In a laboratory shaker, three cranks with a 10 mm throw carry one plate round a level circle. Four posts on the plate hold the table.

- Datum: the table's centre, in the plane of the bearing housings' top faces; x to the right, y to the rear.
- Bearing housings, 48 mm across, lie under the plate at (0, −50) and (±105, 82). Each has three M4 threads at 19 mm radius, the first toward the rear.
- Each housing must settle on its own crank pin before it is fixed, or the cranks bind.
- The plate also holds down the bearings' 28 mm outer rings, which lie flush with the housings. Washers 15 mm across turn on the pins, above the datum plane.
- Posts with M6 threads stand at (±68.5, ±68.5).
- Fixed collars begin 11 mm above the datum plane.
- At 500 rpm everything on the plate sees 27.4 m/s², so weight counts. Table and load weigh 8.5 kg.
- Yearly need: 1,500.

One flat plate can join all three housings and four posts, so I cut it by laser from 5 mm S235 and zinc-plate it. No hole needs a close fit, because the housings find their own places.

- **Housing screws:** 5 mm holes for M4 let each housing shift 0.5 mm any way. It is tightened where its pin has put it.
- **Bearing openings:** at 23 mm they clear the 15 mm washers by 4 mm, and still cover the 28 mm outer rings by 2.5 mm all round.
- **Outline:** a trapezium, 163 mm wide in front and 282 mm at the rear, follows the triangle of cranks.
- **Window:** 96 × 100 mm, in the middle, where nothing is fastened. It saves about 0.36 kg, or 0.36 × 27.4 = 10 N of turning force. The plate then weighs 1.3 kg.
- **Height:** with 2.2 mm screw heads it reaches 7.2 mm, under the collars at 11 mm.

The part in build123d (millimetres):

```python
"""Drive plate."""

from math import cos, radians, sin
from build123d import *

UP = (0, 0, 1)
DOWN = (0, 0, -1)
HANDS = (-1, 1)
UNDER = (Align.CENTER, Align.CENTER, Align.MAX)
CLEAR = {3: 3.4, 4: 4.5, 5: 5.5, 6: 6.6}  # clearance holes
TABLE_Y = 283
POSTS = 137
THROW = 10
SHAFTS = [(0, 233), (-105, 365), (105, 365)]  # the driven one, then the idlers
LIP = 24
HOUSING_HOLES = 19
CARRIER_Z = 82
CARRIER = 5


def at(point, way=UP, x=None):
    """A place whose z axis points along way."""
    return Plane(point, x_dir=x, z_dir=way).location


def ring_of(centre, r, n=3, start=0):
    return [(centre[0] + r * cos(radians(start + 360 * k / n)), centre[1] + r * sin(radians(start + 360 * k / n))) for k in range(n)]


def square_of(centre, wide, deep):
    return [(centre[0] + i * wide / 2, centre[1] + j * deep / 2) for i in HANDS for j in HANDS]


def both(half):
    """A symmetric outline from its right half."""
    return [*half, *((-x, y) for x, y in reversed(half))]


CRANK_POSTS = [(x + THROW, y) for x, y in SHAFTS]
TABLE_POSTS, COLLARS = (square_of((x, TABLE_Y), POSTS, POSTS) for x in (THROW, 0))
HOUSING_SCREWS = [at((*p, CARRIER_Z + CARRIER)) for post in CRANK_POSTS for p in ring_of(post, HOUSING_HOLES, 3, 90)]
STANDOFF_SCREWS = [at((*p, CARRIER_Z), DOWN) for p in TABLE_POSTS]


def holes(places, d, depth=12, sink=None, point=False):
    """Holes from each place inward, countersunk if sink is given."""
    with BuildPart(mode=Mode.PRIVATE) as drill:
        Cylinder(d / 2, depth, align=UNDER)
        if sink:
            Cone(0, sink / 2, sink / 2, align=UNDER)
        if point:
            with Locations((0, 0, -depth)):
                Cone(0, d / 2, 0.3 * d, align=UNDER)
    add([place * drill.part for place in places], mode=Mode.SUBTRACT)


own, (_, front), (right, rear) = Pos(-THROW, -TABLE_Y, -CARRIER_Z), SHAFTS[0], SHAFTS[2]
with BuildPart() as carrier:
    with BuildSketch() as outline:
        Polygon(*both([(POSTS / 2 + 13, front - TABLE_Y - 33), (right + 36, rear - TABLE_Y + 31)]), align=None)
        fillet(outline.vertices(), 12)
        with Locations((0, 35)):
            RectangleRounded(96, 100, 25, mode=Mode.SUBTRACT)
    extrude(amount=CARRIER)
    holes([own * Pos(*p, CARRIER_Z + CARRIER) for p in CRANK_POSTS], LIP - 1)
    holes([own * screw for screw in HOUSING_SCREWS], 5)
    holes([own * screw for screw in STANDOFF_SCREWS], CLEAR[6])

result = carrier.part
```
